Background: a vertical spindle carries a wafer chuck and takes vacuum through its side. This housing holds it under a top plate, whose underside is height 0.

- Top plate: 8 thick, bore 37, four M3 screws from above on radius 23, the first at 45° from +x.
- Lower bearing 10 x 26 x 8, from -39 to -31, locates the spindle both ways.
- Upper bearing 15 x 32 x 9, from -3 to 6, must slide; a wave washer 31.6 across, 1.6 high as fitted, pushes it up.
- Two lip seals 14 x 22 x 4, at -10 to -6 and -26 to -22. Vacuum comes between them from an M5 fitting at -16, facing +y.
- Motor mount below: bore 34, four M4 screws at 22 x 41; it hangs 1.2 kg and reacts 0.5 N m.
- The spindle's flinger, 31 across, turns above the upper bearing. Its hub starts at 12.5, in a chuck recess of 36. Keep dust below.
- Yearly need: 400.

Both bearings, both seals and both spigots must share one axis, so this is a turned part. I take 6061-T6, 56 across, with the port and screw holes milled afterwards.

The lower bearing sits at 26 between a shoulder and a circlip groove of 27.2 x 1.3. The upper seat is 32.02, so the outer ring can slide and the wave washer alone sets the preload.

Between the seals a chamber 17 across and 12 high surrounds the 14 shaft. Vacuum reaches the spindle's cross holes at any angle. The M5 port needs a flat to seal on, so the round side is cut away at 26 from the axis.

A spigot of 36.95 centres the housing in the top plate, and one of 33.95 x 4 centres the motor mount. Above the plate the wall goes on as a thin rim, 35 outside, up to 12. It stands between flinger and chuck with gaps of 0.5, which keeps bearing dust from the wafer.

The model, in CadQuery:

```python
"""Spindle housing. The lower bearing locates the spindle, between a shoulder and a circlip. The upper one floats on the wave washer."""

import cadquery as cq

PITCH = {2.5: 0.45, 3: 0.5, 4: 0.7, 5: 0.8}
TAP_DEPTH, DEEP_TAP = {2.5: 6.5, 3: 8, 4: 10, 5: 6}, {3: 10, 4: 14}  # blind threads
LEAD_IN = 0.5
PILOT_PLAY = 0.05  # comes off the diameter of each spigot
HUB_D = 36
HUB_T = 3
HUB_Z = 15.5
LABYRINTH_GAP = 0.5  # all round the housing's rim, which stands between the spindle's flinger and the chuck's skirt
UPPER_BEARING, UPPER_Z = (15, 32, 9), -3  # 6002: bore, outside, width
LOWER_BEARING, LOWER_Z = (10, 26, 8), -39  # 6000
FLOAT_PLAY = 0.02  # G7: the 6002's outer ring slides in its seat, on a film of PFPE grease
SEAL_D = 22
SEAL_LEAD_IN = 1
PORT_Z, RING_ROOM_D, RING_ROOM_H = -16, 17, 12
WAVE_H = 1.6
CIRCLIP_GROOVE_D = 27.2
CIRCLIP_GROOVE_W = 1.3
HOUSING_D, PORT_Y, HOUSING_SCREWS = 56, 26, (23, 4, 45)  # the screws' radius, count and first angle
HOUSING_PILOT, HOUSING_PILOT_L, HOUSING_SPIGOT, HOUSING_SPIGOT_L = 37, 7.5, 34, 4
MOUNT_SCREWS = (22, 41)
TUBE_BORE = 2.5
PORT_THREAD = 5


def tap(places, d, depth=None):
    """A blind thread, drilled three pitches deeper. The normal of places points into the part."""
    depth = depth or TAP_DEPTH[d]
    thread = places.circle(d / 2).extrude(depth)
    drill = places.circle((d - PITCH[d]) / 2).extrude(depth + 3 * PITCH[d])
    return thread.union(drill)


def turned(*points):
    """A solid turned about z, from the (diameter, z) pairs of its outline."""
    return (
        cq.Workplane("XZ")
        .polyline([(d / 2, z) for d, z in points])
        .close()
        .revolve(360, (0, 0, 0), (0, 1, 0))
    )


def onto_wall(d, z, across, along):
    """The points of a lead-in chamfer, from a face at z onto a wall of diameter d. across and along are the signs of the way that the outline runs."""
    return (d - 2 * across * LEAD_IN, z), (d, z + along * LEAD_IN)


def onto_face(d, z, across, along):
    """The same, from the wall onto the face."""
    return (d, z - along * LEAD_IN), (d + 2 * across * LEAD_IN, z)


pilot, spigot, upper, lower = HOUSING_PILOT - PILOT_PLAY, HOUSING_SPIGOT - PILOT_PLAY, UPPER_BEARING[1] + FLOAT_PLAY, LOWER_BEARING[1]
rim, top, end = HUB_D - 2 * LABYRINTH_GAP, HUB_Z - HUB_T - LABYRINTH_GAP, LOWER_Z - HOUSING_SPIGOT_L
groove_z, shoulder_z, spring_z = LOWER_Z - CIRCLIP_GROOVE_W, LOWER_Z + LOWER_BEARING[2], UPPER_Z - WAVE_H
room_top, room_floor = PORT_Z + RING_ROOM_H / 2, PORT_Z - RING_ROOM_H / 2

housing = turned(
    *onto_face(upper, top, 1, 1), *onto_wall(rim, top, 1, -1), (rim, HOUSING_PILOT_L),
    *onto_wall(pilot, HOUSING_PILOT_L, 1, -1), (pilot, 0),
    *onto_wall(HOUSING_D, 0, 1, -1), *onto_face(HOUSING_D, LOWER_Z, -1, -1), (spigot, LOWER_Z), *onto_face(spigot, end, -1, -1),
    *onto_wall(lower, end, -1, 1), (lower, groove_z), (CIRCLIP_GROOVE_D, groove_z), (CIRCLIP_GROOVE_D, LOWER_Z),
    (lower, LOWER_Z), (lower, shoulder_z),  # seat of the 6000, JS7
    (SEAL_D + SEAL_LEAD_IN, shoulder_z), (SEAL_D, shoulder_z + SEAL_LEAD_IN), (SEAL_D, room_floor),
    (RING_ROOM_D, room_floor), (RING_ROOM_D, room_top),  # ring chamber between the seals
    (SEAL_D, room_top), (SEAL_D, spring_z - SEAL_LEAD_IN), (SEAL_D + SEAL_LEAD_IN, spring_z),
    (upper, spring_z),  # seat of the 6002 and its wave washer, G7
)

# the port's sealing flat
flat = (
    cq.Workplane("XY")
    .box(HOUSING_D, HOUSING_D, -LOWER_Z, centered=(True, False, False))
    .translate((0, PORT_Y, LOWER_Z))
)
housing = housing.cut(flat)

port = cq.Workplane("XZ", origin=(0, PORT_Y, PORT_Z))
housing = housing.cut(tap(port, PORT_THREAD)).cut(port.circle(TUBE_BORE / 2).extrude(PORT_Y))

screw_radius, screw_count, first_angle = HOUSING_SCREWS
housing_screws = cq.Workplane("YX").polarArray(screw_radius, first_angle, 360, screw_count)
housing = housing.cut(tap(housing_screws, 3, DEEP_TAP[3]))

mount_screws = cq.Workplane("XY", origin=(0, 0, LOWER_Z)).rarray(*MOUNT_SCREWS, 2, 2)
housing = housing.cut(tap(mount_screws, 4))

result = housing
```
